Six bare copper ropes of 16 mm², each 5.3 mm across, bring 250 A from a moving contact to a fixed copper bar 20 mm wide. Their fixed end needs a terminal that gathers them and is clamped flat on the bar by one M8 bolt; an insulating wall stands 10 mm beyond the bolt's axis, on the side away from the ropes. Towards the ropes the bar's top is flat for only about 7 mm from that axis, then bends steeply down with an outside radius of 10 mm. The ropes' other end travels about 9 mm up to 200 times an hour, so they must not chafe where they enter, and 3,000 terminals are needed a year.

Loose strands cannot be bolted down reliably, so they have to be pressed into one solid block. I saw a length of oval copper tube, drill and tin it, press it flat round the ropes, and drill on through them.

Pressed, it measures 25 × 7 mm outside with a 1 mm wall. The bore of 23 × 5 mm has about 113 mm² after its corner radii, so the ropes fill 96 / 113 = 85% of it, which is tight enough to hold them and carry the current across.

The body is 24 mm long. A 9 mm hole passes through both walls and the ropes, 9 mm from the plain end, so that end stops about 1 mm from the insulating wall. If the lug starts to turn as the bolt is tightened, its corner soon meets that wall. At the other end the mouth flares by 25° over 4 mm, so that the moving ropes do not bend over a sharp edge. Its lower lip reaches 1.9 mm below the lug's seat, into the room that the bar's bend leaves.

The part in CadQuery (millimetres):

```python
"""Shunt lug."""

import cadquery as cq

SLEEVE_L, SLEEVE_W, SLEEVE_T, SLEEVE_R, SLEEVE_HOLE = 24, 25, 7, 2.5, 15
SLEEVE_WALL, FLARE_L, FLARE_ANGLE = 1, 4, 25
FAN_L = 7


def make_braid_end(inset=SLEEVE_WALL, flare=FAN_L):
    """The shunt's strands where a sleeve has pressed them to 85% solid; they spread again in its flared mouth."""
    profile = (
        cq.Sketch()
        .rect(SLEEVE_W - 2 * inset, SLEEVE_T - 2 * inset)
        .vertices()
        .fillet(SLEEVE_R - inset)
    )
    return (
        cq.Workplane("YZ", origin=(0, 0, SLEEVE_T / 2))
        .placeSketch(profile)
        .extrude(SLEEVE_L)
        .faces("<X")
        .workplane(centerOption="CenterOfMass")
        .placeSketch(profile)
        .extrude(flare, taper=-FLARE_ANGLE)
    )


result = (
    make_braid_end(0, FLARE_L)
    .cut(make_braid_end())
    .copyWorkplane(cq.Workplane("XY", origin=(SLEEVE_HOLE, 0, SLEEVE_T)))
    .hole(9, SLEEVE_T)
)
```
